The roll axis of a robot's forearm is driven by a toothed belt, HTD 5M and 9 mm wide, from a motor pulley with 32 teeth. I need the driven pulley, at 1:1.

It goes on the hollow input shaft of a bought reducer. The shaft is 39.96 mm outside and 27 inside, with six M3 threads on a 33.5 mm circle in its end face. Take that face as datum: the belt's middle runs 9.5 mm beyond it, and the reducer's case begins 6 mm behind it. A cable tube of 25 mm runs right through; it turns with the slow output and mustn't be touched. The motor's pulley has a single flange, on the side of the belt away from the reducer.

Peak torque is 3.2 Nm and top speed 5,600 rpm. The belt has to slip on from the free end. One per robot, 300 robots a year.

1:1 means 32 teeth again, 49.8 mm over the tips. The toothed face is 11 mm for a 9 mm belt. One flange of 55 mm stands on the reducer's side. With the motor pulley's flange opposite, the belt can't wander off either way, yet it still slips on from the free end.

A recess, 40 mm across and 3 deep, centres the pulley on the shaft, and six M3 pull it against the end face. The hub round the recess is 48 mm and ends 3 mm short of the case. The 27 mm bore continues the shaft's own and leaves 1 mm round the cable tube. Between the screw holes and the grooves' roots 4.3 mm of metal remains.

The belt pulls with only 3.2 / 0.0255 = 125 N, so 6061 is strong enough, and its low inertia helps at 5,600 rpm. The pulley is turned from bar, and its grooves and holes are milled in one set-up.

The part in CadQuery (millimetres):

```python
"""Hollow pulley. Z = 0 is its free end, and Z points toward the reducer; the shaft's end face, the brief's datum, lies at Z = 15."""

import math
import cadquery as cq


def polar(radius, angle):
    return (radius * math.cos(math.radians(angle)), radius * math.sin(math.radians(angle)))


EDGE = 0.5
CLEAR = {3: 3.4, 4: 4.5, 5: 5.5, 6: 6.6, 8: 9, 10: 11, 12: 13.5, 16: 18}
BORE, BORE_END = 27, 15
PULLEY_TEETH = 32
PULLEY_D = 49.8
GROOVE_DEEP, GROOVE_ROOT, GROOVE_TIP, GROOVE_FLANK = 2.16, 1.56, 0.48, 7  # the pulley's groove: depth, two radii, degrees a side
PULLEY_FACE = 11

# Corners (diameter, z), each free edge chamfered
OUTSIDE = [
    (PULLEY_D - 2 * EDGE, 0),
    (PULLEY_D, EDGE),
    (PULLEY_D, PULLEY_FACE),
    (55 - 2 * EDGE, PULLEY_FACE),
    (55, PULLEY_FACE + EDGE),
    (55, 13 - EDGE),
    (55 - 2 * EDGE, 13),
    (48, 13),
    (48, 18 - EDGE),
    (48 - 2 * EDGE, 18),
]
INSIDE = [
    (40 + 2 * EDGE, 18),
    (40, 18 - EDGE),
    (40, BORE_END),
    (BORE + 2 * EDGE, BORE_END),
    (BORE, BORE_END - EDGE),
    (BORE, EDGE),
    (BORE + 2 * EDGE, 0),
]


def groove_side():
    """One side of the groove on +X: where its root's arc, its flank and its tip's arc end."""
    rim = PULLEY_D / 2
    root = cq.Vector(rim - GROOVE_DEEP + GROOVE_ROOT, 0)
    along, square = cq.Vector(*polar(1, GROOVE_FLANK)), cq.Vector(*polar(1, GROOVE_FLANK + 90))
    beside = root + square * (GROOVE_ROOT + GROOVE_TIP)
    tip = beside + along * (math.sqrt((rim - GROOVE_TIP) ** 2 - beside.dot(square) ** 2) - beside.dot(along))
    return [(p.x, p.y) for p in (root + square * GROOVE_ROOT, tip - square * GROOVE_TIP, tip.normalized() * rim)]


def pulley_grooves():
    root, flank, tip = groove_side()
    bottom = PULLEY_D / 2 - GROOVE_DEEP
    x, y = polar(GROOVE_ROOT, (180 + GROOVE_FLANK + 90) / 2)
    groove = (
        cq.Workplane("XY")
        .moveTo(bottom, 0)
        .threePointArc((bottom + GROOVE_ROOT + x, y), root)
        .lineTo(*flank)
        .tangentArcPoint(tip, relative=False)
        .lineTo(PULLEY_D / 2 + 2, 0)
        .mirrorX()
        .extrude(PULLEY_FACE)
        .val()
    )
    return cq.Workplane("XY").polarArray(0, 0, 360, PULLEY_TEETH).eachpoint(lambda loc: groove.moved(loc))


pulley = (
    cq.Workplane("XZ")
    .polyline([(d / 2, z) for d, z in OUTSIDE + INSIDE])
    .close()
    .revolve(360, (0, 0), (0, 1))
)

# The bolt circle's holes straddle the X axis
screw_holes = cq.Workplane("XY").polarArray(33.5 / 2, 30, 360, 6).circle(CLEAR[3] / 2).extrude(BORE_END)

result = pulley.cut(pulley_grooves()).cut(screw_holes)
```
